This rod carries the force of a 32 mm air piston, 643 N pushing and 553 N pulling at 8 bar, to the yoke of a slide with 80 mm of travel. From the front of a 3 mm disc that it clamps to the piston, the piston's M8 thread begins 3 mm back and is 14 mm deep, while the yoke's seat, 13 mm across, lies 153 mm ahead and is joined by an M6 screw from the front. With the slide retracted, a 12 mm plastic bush and rod seal surround it from 82 to 109 mm, and the rod moves forward through them; 1,500 a year are needed, for filtered but possibly damp air.

The rod runs in a lip seal and may meet damp air, so it is stainless 303. Both ends are turned on drawn bar, and the running surface is ground centreless and polished. Strength is no issue: the weakest section, the M8 stud with 36.6 mm², takes the 553 N pull at 15 MPa.

The diameter is 11.95 mm, which gives the bush its running play. The shoulder clamps the disc, and a 15 mm M8 stud puts 12 mm into the piston. The first 2.2 mm of the stud are plain, inside the disc.

The front end has an M6 thread 12 mm deep. At 11.95 mm in a 13 mm seat the rod can find its own centre before the screw is tightened.

Spanner flats, 10 mm across, hold it against the screw's torque. They lie 141 to 149 mm from the shoulder, and the bush and seal only ever cover 0.7 to 110.3 mm, so the flats never run through the seal in service.

The part in CadQuery (millimetres):

```python
"""Piston rod. The shoulder is z = 0, the stud points to -z."""

import math
import cadquery as cq

M6 = (6, 1, 5)  # d, pitch, drill
M8_D = 8
RUN_OUT = 2  # pitches of drilled hole under a blind thread
POINT = 140  # of the drills
LEAD_IN = 0.3  # chamfer on holes and edges
END_GAP = 2  # left between hard faces when a buffer touches; the rated blow squeezes the buffer by 1.3, its cushion
COVER_L = 48
HOUSING_L = 183
YOKE_Y = COVER_L + HOUSING_L + END_GAP
ROD_D, ROD_PLAY = 12, 0.05
STUD_L = 15
STUD_BEVEL = 0.9
ROD_THREAD, ROD_BEVEL = 12, (0.6, 2)
ROD_FLATS, ROD_FLATS_L, ROD_FLATS_FROM_END = 10, 8, 4  # for a spanner
ROD_SEAT = (13, 2)  # in the yoke, with radial float
PISTON_L = 21
DISC_T = 3
REAR_CAP_L = 8
PISTON_Y = COVER_L + REAR_CAP_L + END_GAP
ROD_Y = PISTON_Y + PISTON_L + DISC_T  # its shoulder
ROD_L = YOKE_Y + ROD_SEAT[1] - ROD_Y


def tapped(thread, depth, mouth=LEAD_IN):
    """A blind thread down -z, with a chamfered mouth and the drilled hole under it."""
    d, pitch, drill = thread
    bottom = -depth - RUN_OUT * pitch
    tip = bottom - drill / 2 / math.tan(math.radians(POINT / 2))
    return (
        cq.Workplane("XZ")
        .polyline([(0, 0), (d / 2 + mouth, 0), (d / 2, -mouth), (d / 2, -depth),
                   (drill / 2, -depth), (drill / 2, bottom), (0, tip)])
        .close()
        .revolve(360, (0, 0), (0, 1))
    )


r, stud = (ROD_D - ROD_PLAY) / 2, M8_D / 2
rod = (
    cq.Workplane("XZ")
    .polyline([(0, -STUD_L), (stud - STUD_BEVEL, -STUD_L), (stud, STUD_BEVEL - STUD_L), (stud, 0), (r - LEAD_IN, 0), (r, LEAD_IN),
               (r, ROD_L - ROD_BEVEL[1]), (r - ROD_BEVEL[0], ROD_L), (0, ROD_L)])
    .close()
    .revolve(360, (0, 0), (0, 1))
)
rod = rod.cut(tapped(M6, ROD_THREAD).translate((0, 0, ROD_L)))
flats = (
    cq.Workplane("XY", origin=(0, 0, ROD_L - ROD_FLATS_FROM_END - ROD_FLATS_L))
    .rarray(ROD_FLATS + ROD_D, 1, 2, 1)
    .rect(ROD_D, ROD_D)
    .extrude(ROD_FLATS_L)
)

result = rod.cut(flats)
```
